The top of a table-top therapy pump needs a face that the user touches and reads. Datum: centre of the face, y toward the rear, mm.

It drops into a recess 109.6 square with R17.8 corners, 1.5 deep, and should finish level with the rim. Five touch springs press on its underside at y −22, x 0, ±16.8 and ±33.6; each is 8 in diameter. The user must be able to find these spots, and sensing works through the face.

A lit six-figure display sits just below. Two large figures are centred at (±20.7, 11), 8 × 15.2 between stroke centres with 1.2 strokes. Four small ones are at y 6.3, x ±3 and ±9, 3.8 × 7.2 with 0.6 strokes. All lean by 10 degrees. A 1.2 dot sits at (−13.5, 3.3).

The face is wiped clean daily, and unlit parts of the display should not show. We need 20,000 a year.

One flat sheet without openings wipes clean and lets the touch springs sense through it. Tinted acrylic, 1.5 mm thick, fills the depth of the recess, hides the unlit display and lets the lit figures through.

The laser does all the work in one set-up: it engraves, then cuts the outline. No mould is needed, and a change of graphics costs only a new file.

The outline is 109 mm square with R17.5 corners, which leaves 0.3 mm all round in the recess. Five rings, 11 mm outside and 0.6 mm wide, are centred on the springs, so a finger can feel and see where to press. Nothing else is engraved. Frosted segments over the figures would spread the light from below, but all 42 and the dot would remain in sight as a row of eights when unlit. The sheet is therefore smooth over the display, and the lit figures show through it. All engraving is 0.3 mm deep and leaves 1.2 mm of sheet.

CAD program (CadQuery, mm):

```python
"""Face panel. Tinted sheet. The rings show the finger where the touch keys are; over the display it is smooth, so that unlit figures don't show."""

import cadquery as cq

UNIT = 112
UNIT_R = 19
PANEL_T = 1.5
RIM = 1.2
PANEL_PLAY = 0.3
KEYS, KEY_D, KEY_RING = [(k * 16.8, -22) for k in range(-2, 3)], 10.4, 0.6
ENGRAVED = 0.3
PANEL, PANEL_R = UNIT - 2 * (RIM + PANEL_PLAY), UNIT_R - RIM - PANEL_PLAY

panel = (
    cq.Workplane("XY")
    .box(PANEL, PANEL, PANEL_T, centered=(True, True, False))
    .edges("|Z")
    .fillet(PANEL_R)
    .faces(">Z")
    .workplane(origin=(0, 0, PANEL_T))
    .pushPoints(KEYS)
    .circle((KEY_D + KEY_RING) / 2)
    .circle((KEY_D - KEY_RING) / 2)
    .cutBlind(-ENGRAVED)
)

result = panel
```
